Please design the piece that holds and shrouds the two thrust fans of a toy hovercraft. All sizes are in the block's own frame: centre plane, z up, y astern, front face at y 44.

The fan axes are parallel to y at x ±27.5, z 65.5. Each has a motor 8.5 mm across and 20 mm long, shaft forward; the 40 mm propeller's blades lie within 7 mm ahead of it. Thrust is up to 0.22 N each way, and a crash puts 16 N on each motor along its axis. The motors need cooling air.

The hull offers a seat from y 44 to 77: 80 mm wide down to z 28.5, and 110 mm wide at z 34. Both heights are those at y 44; from there the seat rises 1 degree astern. Each motor's two 0.7 mm leads carry a 4.25 x 3.2 mm plug and must reach the foot's front, clear of the blades. Top limit z 105. Wet use. 30,000 a year.

Both ducts, their motor mounts and the foot come as one bead-foam moulding, drawn along the fan axes. That direction leaves the bores, sockets and lead grooves open to the tool.

Each bore is 44 mm at its throat, 2 mm clear of the propeller all round, and widens by 1 degree both ways, so the two halves of the tool meet at the throat. Outside, the ducts have a radius of 27.5 mm, which leaves about 5 mm of wall.

The motor is pushed into an 18 mm boss through an 8.2 mm socket, with three flutes for cooling air. Foam creeps, so the push fit alone must not be trusted to hold the motor in a crash: the can is also glued on the three lands between the flutes, with a flexible, waterproof contact cement made for such foam. Their 250 mm2 hold 50 N at 0.2 MPa, against 16 N. Three struts carry the boss. They are about 5 mm wide and 17 mm deep, so 16 N bends them with roughly 0.15 MPa at their ends. One strut points down: behind it a groove 2.8 mm wide takes the leads to the foot and forward beneath it. A 6.5 mm well behind the motor passes the plug, whose diagonal is 5.3 mm.

The part in build123d (millimetres):

```python
"""Duct block."""

import math
from build123d import *

SIDES = (-1, 1)  # starboard, port
FOAM_DRAFT = 2
ON_BASE = (Align.CENTER, Align.CENTER, Align.MIN)
LEAD_WELL_D = 6.5
EDGE_R = 0.8
DUCT_Y, DUCT_L = 44, 33
DUCT_END = DUCT_Y + DUCT_L
THRUST_X, THRUST_Z = 27.5, 65.5
DUCT_R, DUCT_BORE, DUCT_LIP_R, SADDLE_R = 27.5, 44, 2.8, 3.3
DUCT_DRAFT = 1
DUCT_SEAT_Z, FOOT_W, FOOT_Z = 34, 80, 28.5
BOSS_D, BOSS_Y = 18, 57.5
STRUTS, STRUT_W, STRUT_BLEND, STRUT_NOSE_R = 3, 5.5, 3, 2.2
THROAT_Y = BOSS_Y + 3  # widest line of the struts
GROOVE_W, GROOVE_DEPTH = 2.8, 2.6  # for the motor leads
CAP_D = 15
MOTOR_L = 20
SOCKET_D, SOCKET_LEAD_IN = 8.2, 0.8
FLUTES, FLUTE_W, FLUTE_R = 3, 3, 5.5  # let the fan's air pass along the can, which its 1.5 W then warm by about 45 K
THRUST_MOTOR_Y = 53.3
THRUST_SEAT_Y = THRUST_MOTOR_Y + MOTOR_L


def tan(degrees):
    return math.tan(math.radians(degrees))


def middle(span):
    return (span[0] + span[1]) / 2


def length(span):
    return span[1] - span[0]


def station(y):
    """The plane across the craft at y; its normal points to the bow."""
    return Plane.XZ.offset(-y)


def patch(x_span, y_span, radius):
    """A rectangle with round corners."""
    with BuildSketch() as outline:
        with Locations((middle(x_span), middle(y_span))):
            RectangleRounded(abs(length(x_span)), length(y_span), radius)
    return outline.sketch


def across(width):
    return -width / 2, width / 2


def drafted(outline, start, end, draft=FOAM_DRAFT):
    """An outline drawn from height start to height end, narrowing on its way (widening, if draft is negative)."""
    with BuildPart() as prism:
        for face in outline.faces():
            extrude(Pos(0, 0, start) * face, amount=abs(end - start), dir=(0, 0, math.copysign(1, end - start)), taper=draft)
    return prism.part


def motor_socket(depth):
    """Push-fit socket for a motor can, with a lead-in; its mouth lies on z = 0."""
    r = SOCKET_D / 2
    with BuildPart() as socket:
        with BuildSketch(Plane.XZ):
            Polygon((0, -depth), (r, -depth), (r, -SOCKET_LEAD_IN), (r + SOCKET_LEAD_IN + 1, 1), (0, 1), align=None)
        revolve(axis=Axis.Z)
    return socket.part


def flute(depth):
    """A channel beside a motor's can, from the socket's mouth on z = 0 down to that depth; it points along +y."""
    return drafted(patch(across(FLUTE_W), (0, FLUTE_R), 0.8), 0.1, -depth, 1)


def duct_bore():
    """A thrust duct about the y axis: a round lip, a throat at the struts, and an exit that widens."""
    r = DUCT_BORE / 2
    front, back = r + (THROAT_Y - DUCT_Y) * tan(DUCT_DRAFT), r + (DUCT_END - THROAT_Y) * tan(DUCT_DRAFT)
    with BuildPart() as bore:
        with BuildSketch() as section:
            Polygon((0, DUCT_Y - 0.2), (front + DUCT_LIP_R + 0.1, DUCT_Y - 0.2), (front, DUCT_Y), (r, THROAT_Y), (back, DUCT_END), (back + 1.3, DUCT_END + 0.1), (0, DUCT_END + 0.1), align=None)
            fillet(section.vertices().sort_by_distance((front, DUCT_Y, 0))[0], DUCT_LIP_R)
            fillet(section.vertices().sort_by_distance((back, DUCT_END, 0))[0], 1.2)
        revolve(axis=Axis.Y)
    return bore.part


def spider():
    """The motor's boss and its three struts, about the y axis; their rim lies inside the duct's wall."""
    back = DUCT_END - GROOVE_DEPTH
    rim = DUCT_BORE / 2 + 0.5
    with BuildSketch() as windows:
        Circle(rim)
        Circle(BOSS_D / 2, mode=Mode.SUBTRACT)
        with PolarLocations(rim / 2, STRUTS, -90):
            Rectangle(rim + 2, STRUT_W, mode=Mode.SUBTRACT)
        fillet(windows.vertices(), STRUT_BLEND)
    with BuildPart() as web:
        with Locations((0, 0, -back)):
            Cylinder(rim + STRUT_NOSE_R + 0.6, back - BOSS_Y, align=ON_BASE)
        add([drafted(windows.sketch, -THROAT_Y, 1 - BOSS_Y, -DUCT_DRAFT), drafted(windows.sketch, -THROAT_Y, -DUCT_END, -DUCT_DRAFT)], mode=Mode.SUBTRACT)
        for face, radius in ((-1, STRUT_NOSE_R), (0, 1)):
            fillet([edge for wire in web.faces().sort_by(Axis.Z)[face].inner_wires() for edge in wire.edges()], radius)
        with Locations((0, 0, -DUCT_END)):
            Cone(CAP_D / 2 - 1, CAP_D / 2, GROOVE_DEPTH, align=ON_BASE)
        fillet(web.edges().group_by(Axis.Z)[0], 1)
    return Rot(90, 0, 0) * web.part


def duct_outline():
    with BuildSketch() as outline:
        with Locations(*[(side * THRUST_X, THRUST_Z) for side in SIDES]):
            Circle(DUCT_R)
        with Locations((0, DUCT_SEAT_Z)):
            Rectangle(2 * (THRUST_X + DUCT_R), THRUST_Z - DUCT_SEAT_Z, align=(Align.CENTER, Align.MIN))
        with Locations((0, FOOT_Z)):
            Rectangle(FOOT_W, DUCT_SEAT_Z - FOOT_Z, align=(Align.CENTER, Align.MIN))
        saddle_z = THRUST_Z + math.sqrt((DUCT_R + SADDLE_R) ** 2 - THRUST_X**2)
        touch = [SADDLE_R / (DUCT_R + SADDLE_R) * v for v in (THRUST_X, THRUST_Z - saddle_z)]
        Polygon((-touch[0], saddle_z + touch[1]), (-THRUST_X, THRUST_Z - 1), (THRUST_X, THRUST_Z - 1), (touch[0], saddle_z + touch[1]), align=None)
        with Locations((0, saddle_z)):
            Circle(SADDLE_R, mode=Mode.SUBTRACT)
    return outline.sketch


def duct_lead_way():
    """The motor's socket, with a flute in line with each strut that opens astern, and the well that passes its plug.
    A groove takes its leads down behind the lower strut and forward under the foot."""
    with BuildPart() as way:
        with Locations(Location((0, BOSS_Y, THRUST_Z), (90, 0, 0))):
            add(motor_socket(THRUST_SEAT_Y - BOSS_Y))
            with PolarLocations(0, FLUTES, 180):
                add(flute(THRUST_SEAT_Y - BOSS_Y))
        with Locations(Location((0, DUCT_END + 1, THRUST_Z), (-90, 0, 0))), PolarLocations(0, FLUTES):
            add(drafted(patch(across(FLUTE_W + 0.4), (0, CAP_D / 2 + 0.5), 0.5), 0, THRUST_SEAT_Y - DUCT_END - 1))
        with Locations(Location((0, THRUST_SEAT_Y, THRUST_Z), (-90, 0, 0))):
            Cone(LEAD_WELL_D / 2, LEAD_WELL_D / 2 + 0.2, DUCT_END + 1 - THRUST_SEAT_Y, align=ON_BASE)
        down = patch(across(GROOVE_W), (FOOT_Z - 2, THRUST_Z), 0.5)
        add(Rot(90, 0, 0) * drafted(down, GROOVE_DEPTH - DUCT_END, -DUCT_END - 1, -FOAM_DRAFT))
        under = patch(across(GROOVE_W), (FOOT_Z - 2, FOOT_Z + GROOVE_DEPTH), 0.5)
        add(Rot(90, 0, 0) * drafted(under, 1 - DUCT_Y, -DUCT_END - 1, -DUCT_DRAFT))
    return way.part


with BuildPart() as block:
    extrude(station(DUCT_Y) * duct_outline(), amount=DUCT_L, dir=(0, 1, 0), taper=DUCT_DRAFT)
    arch = lambda edge: edge.center().Z > DUCT_SEAT_Z + 2
    fillet(block.faces().sort_by(Axis.Y)[-1].edges().filter_by(arch), 2 * EDGE_R)
    fillet(block.faces().sort_by(Axis.Y)[0].edges().filter_by(arch), EDGE_R)
    with Locations(*[(side * THRUST_X, 0, THRUST_Z) for side in SIDES]):
        add(duct_bore(), mode=Mode.SUBTRACT)
        add(spider())
    with Locations(*[(side * THRUST_X, 0, 0) for side in SIDES]):
        add(duct_lead_way(), mode=Mode.SUBTRACT)

result = block.part
```
